This plate is one flank of a field robot's steel frame and carries axles, gearbox and chain case. Datum: floor midway between the axles, x rearward, y up, in mm.

- Axle housings: 50 barrels at (±162.5,130.5), four M6 each on a 64 circle at 45°. A 6 thick steel pad behind each takes the threads.
- Gearbox at (0,207): 55 pilot, four M6 on a 65 circle at 45°.
- Cover posts, 6 spigots: (±13,154), (±75,125), (±118,200), (±197,168).
- Chain case: 2 thick steel strip on the outer face, middle line through (±45,244), (±207,177), (±207,112), (±181,86), (±153,86), (±66,118).
- 25 square steel cross tubes, near faces at x -273 and 302, y 145.5 to 170.5.
- Beyond x ±240 a floor sheet lies at y 164.5; stay below it.

Worst loads: 638 N at a wheel 78 outboard; 30 N m and 1,630 N of chain pull at the gearbox. Wet soil. 120 a year.

The tubes, chain case and pads round this plate are steel, so I weld it to them: 3 mm S235, laser cut. The outline follows the outside of the chain case strip, which gives the strip a full seat.

From there 19 mm deep tongues run to both cross tubes and stop under the floor sheet at y 164.5. Gussets slope from the case's shoulders down to x ±240, so the section does not drop abruptly to the tongue.

The axle openings are 50.3 and the gearbox opening 55.3, which leaves play for coating and weld pull. Housing screws get 6.6 holes. The gearbox holes are 6.4 and lie only 1.65 mm from the pilot opening, so they are drilled rather than cut. A gearbox screw carries at most 30 / 0.0325 / 4 + 1,630 / 4 = 638 N sideways, or 35 MPa of bearing pressure in 3 mm. The 6 mm pads stiffen the plate where the wheel's moment enters. Spigot holes are 6.2.

CAD program (CadQuery, mm):

```python
"""Side plate."""

import math
import cadquery as cq

WHEELBASE = 325
TYRE_D = 261
AXLE_Y = WHEELBASE / 2
AXLE_Z = TYRE_D / 2
FRONT = -298
REAR = 327
LENGTH, MIDDLE = REAR - FRONT, (FRONT + REAR) / 2
TUBE, FRAME_Z = 25, 145.5
PLATE_T = 3
CASE_T = 2
CASE_END, CASE_SEAM, GUSSET_L = 208, 126, 32
ROOF_LINE = [(45, 244), (CASE_END - CASE_T / 2, 177), (CASE_END - CASE_T / 2, CASE_SEAM)]  # middle of the strip
FLOOR_LINE = [(66, 118), (153, 86), (181, 86), (CASE_END - CASE_T / 2, 112), ROOF_LINE[-1]]  # dips below the belly round the sprockets
ROLLER_PIVOT = (13, 154)  # the cover post on which a roller arm swings
POSTS = [(197, 168), (118, 200), (75, 125), ROLLER_PIVOT]
POST_SPIGOT = 6
PAN_Z = 164.5
HOUSING_D = 50
HOUSING_CIRCLE = 64
HOUSING_PLAY = 0.3
DRIVE_Z = 207
REDUCER_PILOT = 55
REDUCER_CIRCLE = 65
REDUCER_HOLE = 6.4
CLEAR = {3: 3.4, 3.5: 3.8, 4: 4.5, 5: 5.5, 6: 6.6, 8: 9}  # clearance holes


def both_ways(half):
    """A line that is given from the middle outward, with its mirror image before it."""
    return [(-a, b) for a, b in reversed(half)] + list(half)


def circle_of(diameter, count=4, first=45):
    return [(diameter / 2 * math.cos(math.radians(first + 360 * k / count)), diameter / 2 * math.sin(math.radians(first + 360 * k / count))) for k in range(count)]


def beside(line, distance):
    """The corners of a line that runs at this distance to the left of another."""
    points = [cq.Vector(*p) for p in line]
    lefts = [cq.Vector(a.y - b.y, b.x - a.x).normalized() for a, b in zip(points, points[1:])]
    return [p + (m + n) * (distance / (1 + m.dot(n))) for p, m, n in zip(points, lefts[:1] + lefts, lefts + lefts[-1:])]


def case_outline(inset):
    """The chain case from the side: x to the rear, y up."""
    roof, floor = beside(both_ways(ROOF_LINE), CASE_T / 2 - inset), beside(both_ways(FLOOR_LINE), inset - CASE_T / 2)
    corners = [*floor[1:-1], *reversed(roof[1:-1])]
    return cq.Sketch().polygon([*corners, corners[0]]).vertices().fillet(2 * CASE_T)


REDUCER_SCREWS = [(y, DRIVE_Z + z) for y, z in circle_of(REDUCER_CIRCLE)]

# tongues to the cross tubes
tongues = (
    cq.Workplane("XY")
    .center(MIDDLE, (FRAME_Z + PAN_Z) / 2)
    .rect(LENGTH - 2 * TUBE, PAN_Z - FRAME_Z)
    .extrude(PLATE_T)
)

# gussets over them
gussets = (
    cq.Workplane("XY")
    .polyline(both_ways([(CASE_END + GUSSET_L, PAN_Z)]) + both_ways([ROOF_LINE[1]])[::-1])
    .close()
    .extrude(PLATE_T)
)

plate = cq.Workplane("XY").placeSketch(case_outline(0)).extrude(PLATE_T).union(tongues).union(gussets)

holes = [(both_ways([(AXLE_Y, AXLE_Z)]), HOUSING_D + HOUSING_PLAY), ([(0, DRIVE_Z)], REDUCER_PILOT + HOUSING_PLAY),
         (both_ways([(AXLE_Y + y, AXLE_Z + z) for y, z in circle_of(HOUSING_CIRCLE)]), CLEAR[6]),
         (REDUCER_SCREWS, REDUCER_HOLE), (both_ways(POSTS), POST_SPIGOT + 0.2)]
for places, diameter in holes:
    plate = plate.pushPoints(places).circle(diameter / 2).cutThruAll()

result = plate
```
